Background: twelve of these, loose in a bundle, are hammered against rust and paint by a hand tool. They wear away and are sold as spares.
- Anvil: a hard flat face strikes the rear end, about 4,000 times a minute, with some 1 J shared by the bundle.
- Holder: 3.3 mm holes through an 8 mm floor, countersunk at 90 degrees to 4.6 mm. The nearest holes are 5.2 mm apart. The floor's rear face is 5 mm from the anvil, and the needle must be free to slide 4 mm.
- Off the work, the holder catches the needle by its rear end.
- The tool's nose ends 77 mm ahead of the anvil. About 100 mm should stand out beyond it.
- The tip must cut paint and scale, not just dent it.
- Outdoor use. 72,000 a year.

At 72,000 a year, turning a head on each needle would waste time and steel. I cold-head it from 3 mm alloy wire, 42CrMo4, then harden it to 52 HRC, grind the tip and blacken it.

The length is 178 mm, which leaves 101 mm beyond the nose.

The head is 4.6 mm across and 1 mm thick, so 4 mm of the 5 mm space is left for sliding, and neighbours 5.2 mm apart don't touch. Below it a 90 degree cone runs down to the wire. It lands on the countersink's cone, from 3.3 to 4.6 mm across, and avoids a sharp corner where a caught needle would crack. Head and cone take about 3.7 mm of wire, little more than one diameter, which is easy to upset.

The tip is a chisel, ground at 15 degrees on each side to a land of 0.4 mm. A sharper edge would chip, and the land still concentrates the blow on a narrow line.

The part in FreeCAD (millimetres):

```python
"""Needle."""

from math import radians, tan
import FreeCAD as App
import Part
from FreeCAD import Vector

EDGE = 0.4
NEEDLE_D, NEEDLE_L = 3, 178  # a stock length
NEEDLE_HEAD_D, NEEDLE_HEAD_H = 4.6, 1  # on a 90 degree cone
NEEDLE_CONE = (NEEDLE_HEAD_D - NEEDLE_D) / 2
TIP_ANGLE, TIP_LAND = 15, 0.4

neck = NEEDLE_L - NEEDLE_HEAD_H
profile = Part.makePolygon([
    Vector(0, 0, 0),
    Vector(NEEDLE_L, 0, 0),
    Vector(NEEDLE_L, NEEDLE_HEAD_D / 2 - EDGE / 2, 0),
    Vector(NEEDLE_L - EDGE / 2, NEEDLE_HEAD_D / 2, 0),
    Vector(neck, NEEDLE_HEAD_D / 2, 0),
    Vector(neck - NEEDLE_CONE, NEEDLE_D / 2, 0),
    Vector(0, NEEDLE_D / 2, 0),
    Vector(0, 0, 0),
])
needle = Part.Face(profile).revolve(Vector(0, 0, 0), Vector(1, 0, 0), 360)

# chisel tip
profile = Part.makePolygon([
    Vector(0, NEEDLE_D, TIP_LAND / 2),
    Vector(NEEDLE_D / tan(radians(TIP_ANGLE)), NEEDLE_D, TIP_LAND / 2 + NEEDLE_D),
    Vector(0, NEEDLE_D, TIP_LAND / 2 + NEEDLE_D),
    Vector(0, NEEDLE_D, TIP_LAND / 2),
])
tip = Part.Face(profile).extrude(Vector(0, -2 * NEEDLE_D, 0))

result = needle.cut(tip).cut(tip.mirror(Vector(0, 0, 0), Vector(0, 0, 1)))
Part.show(result)
```
